A robot's forearm turns about its own length. This part joins the roll reducer in the elbow to the forearm. Sizes along the axis count from the elbow's end face, which is 104 mm round.

- The reducer's flange is 95 mm across and stands out of that face. Its output face lies at 20 mm: 62 mm across, eight M4 on a 46 mm circle, 4 mm dowel at radius 23. Seen from the forearm, one screw lies at the right and the dowel 22.5° above it. The reducer's fixed case, 74 mm across, rises to 17 mm.
- A cable tube, 19.5 mm outside, passes through the centre. Its flange is 37 mm, held by two M3 on a 29 mm circle from the forearm's side.
- The forearm begins at 90 mm: centring bore 60 mm, six M5 screws at radius 35 (at 0° and 45° to each side, left and right), 4 mm dowel at radius 36, at the top.
- The elbow's end face has a 3 mm slot in its edge, at the bottom. At the axis's zero a key drops into it and into a like slot in this part.
- Load: about 40 N m of bending, 50 N m of peak torque.
- Cables need room behind the tube. Light weight counts. 400 a year.

Everything here is round and centred, so it is turned from 6061 bar and drilled from both ends. Strength is no issue: at its slimmest, 86 mm outside and 55 mm inside, 40 N m bends it to less than 1 MPa.

A web 8 mm thick sits on the reducer's output, centred by a 62 mm recess. Behind it the bore is 55 mm, because the M4 heads on their 46 mm circle measure 53 mm across. That bore is also the cables' room.

Towards the elbow a skirt runs over the 95 mm flange and ends 1 mm short of the housing, at the same 104 mm. It then steps down to 86 mm to save weight, and widens slightly at the forearm's end. There the wall is thick enough for the M5 threads, 15 mm deep, and a spigot 4 mm long centres the forearm. The slot for the zero key is milled through the skirt's edge, 8 mm deep.

Both dowel holes are reamed to grip, so the pins stay in the neck. It is painted on the outside only: the spigot has just 0.04 mm of play, so it stays bare, as do the recess, the slot for the key, the threads and the faces that are clamped.

The model, in CadQuery:

```python
"""Neck."""

import math
import cadquery as cq


def polar(r, degrees):
    return r * math.cos(math.radians(degrees)), r * math.sin(math.radians(degrees))


def circle_of(d, count, start=0):
    return [polar(d / 2, start + 360 * k / count) for k in range(count)]


PITCH = {3: 0.5, 4: 0.7, 5: 0.8, 6: 1.0, 8: 1.25, 12: 1.75}
CLEAR = {3: 3.4, 4: 4.5, 5: 5.5, 6: 6.6, 8: 9, 12: 13.5}
LEAD_IN = 0.5
PLAY = 0.04  # off a spigot that centres
MARK_W, MARK_DEPTH, MARK_LENGTH = 3, 8, 12
# strain wave reducer, hollow unit 20; z = 0 is the back of its flange, and the output face lies at z = height
J4_FLANGE, J4_HEIGHT, J4_OUTPUT = 95, 20, 62
J4_OUT_CIRCLE, J4_OUT_SCREWS, J4_OUT_SCREW = 46, 8, 4
PILOT_DEPTH = 2
MARK_R = J4_FLANGE / 2 - 1  # the zero slot runs right through the skirt round the reducer's flange
OUTPUT_DOWEL = (4, polar(23, 22.5))
DOWEL_SEAT = {3: 5, 4: 6, 6: 8}
DOWEL_GRIP = {3: 2.99, 4: 3.98, 6: 5.98}  # the reamer for a link's hole that grips an m6 shank, by the dowel's diameter
NOSE_D = 104
J4_TUBE = (19.5, 16, 80, 37, 3)
NECK_L, NECK_D, NECK_STEP, NECK_GAP = 90, 86, (36, 51), 1
NECK_WEB, NECK_BORE, NECK_SPIGOT = 28, 55, 60
NECK_AT, NECK_DOWEL = [polar(35, side + a) for side in (0, 180) for a in (-45, 0, 45)], (4, (0, 36))
NECK_SKIRT = J4_HEIGHT - PILOT_DEPTH


def outline(points):
    """A closed sketch. A third number rounds that corner, or chamfers it if it is negative."""
    corners = [p[:2] for p in points]
    sketch = cq.Sketch().polygon(corners + corners[:1])
    for x, y, size in (p for p in points if len(p) > 2):
        sketch.vertices(cq.selectors.NearestToPointSelector((x, y, 0)))
        if size > 0:
            sketch.fillet(size)
        else:
            sketch.chamfer(-size)
        sketch.reset()
    return sketch


def neck_profile():
    """Outside and inside, each from the elbow's end to the forearm's (the fork)."""
    big, small, spigot, pilot = NOSE_D / 2, NECK_D / 2, (NECK_SPIGOT - PLAY) / 2, J4_OUTPUT / 2
    skirt, throat = J4_FLANGE / 2 + 1, (J4_TUBE[0] + 0.1) / 2
    return ([(big, NECK_GAP, -LEAD_IN), (big, NECK_STEP[0], 8), (small, NECK_STEP[1], 8), (small, NECK_L - 6, 8), (small + 2.5, NECK_L - 1), (small + 2.5, NECK_L), (spigot, NECK_L), (spigot, NECK_L + 4, -LEAD_IN)],
            [(skirt, NECK_GAP, -LEAD_IN), (skirt, NECK_SKIRT), (pilot, NECK_SKIRT, -LEAD_IN), (pilot, J4_HEIGHT), (throat, J4_HEIGHT), (throat, NECK_WEB, -LEAD_IN), (NECK_BORE / 2, NECK_WEB), (NECK_BORE / 2, NECK_L + 4, -1)])


def web_holes(at, d):
    """Holes right through the web that lies on the reducer's output."""
    return (
        cq.Workplane("XY", origin=(0, 0, J4_HEIGHT))
        .pushPoints(at)
        .circle(d / 2)
        .extrude(NECK_WEB - J4_HEIGHT)
    )


def fork_holes(at, d, depth, core_d, core_depth):
    """Blind threads or reamed holes in the fork's face, with the drilling below them."""
    tip = core_depth + core_d / 2 * math.tan(math.radians(20))
    hole = (
        cq.Workplane("XZ")
        .polyline([(0, 0), (0, -tip), (core_d / 2, -core_depth), (core_d / 2, -depth), (d / 2, -depth), (d / 2, 0)])
        .close()
        .revolve(360, (0, 0, 0), (0, 1, 0))
        .val()
    )
    return (
        cq.Workplane("XY", origin=(0, 0, NECK_L))
        .pushPoints(at)
        .eachpoint(lambda loc: hole.moved(loc), True)
    )


outside, inside = neck_profile()
neck = (
    cq.Workplane("XZ")
    .placeSketch(outline(outside + inside[::-1]))
    .revolve(360, (0, 0, 0), (0, 1, 0))
)

# the web: output screws, tube screws (M3) and the reducer's dowel
neck = (
    neck
    .cut(web_holes(circle_of(J4_OUT_CIRCLE, J4_OUT_SCREWS), CLEAR[J4_OUT_SCREW]))
    .cut(web_holes(circle_of(29, 2), 3))
    .cut(web_holes([OUTPUT_DOWEL[1]], DOWEL_GRIP[OUTPUT_DOWEL[0]]))
)

# the fork's face: M5 threads and a dowel
grip, seat = DOWEL_GRIP[NECK_DOWEL[0]], DOWEL_SEAT[NECK_DOWEL[0]]
neck = (
    neck
    .cut(fork_holes(NECK_AT, 5, 15, round(5 - PITCH[5], 1), 15 + 3 * PITCH[5]))
    .cut(fork_holes([NECK_DOWEL[1]], grip, seat, round(grip - 0.2, 1), seat + 1))
)

# the zero slot
mark = (
    cq.Workplane("XY", origin=(0, 0, NECK_GAP))
    .center(0, -(MARK_R + MARK_LENGTH / 2))
    .slot2D(MARK_LENGTH, MARK_W, 90)
    .extrude(MARK_DEPTH)
)

result = neck.cut(mark)
```
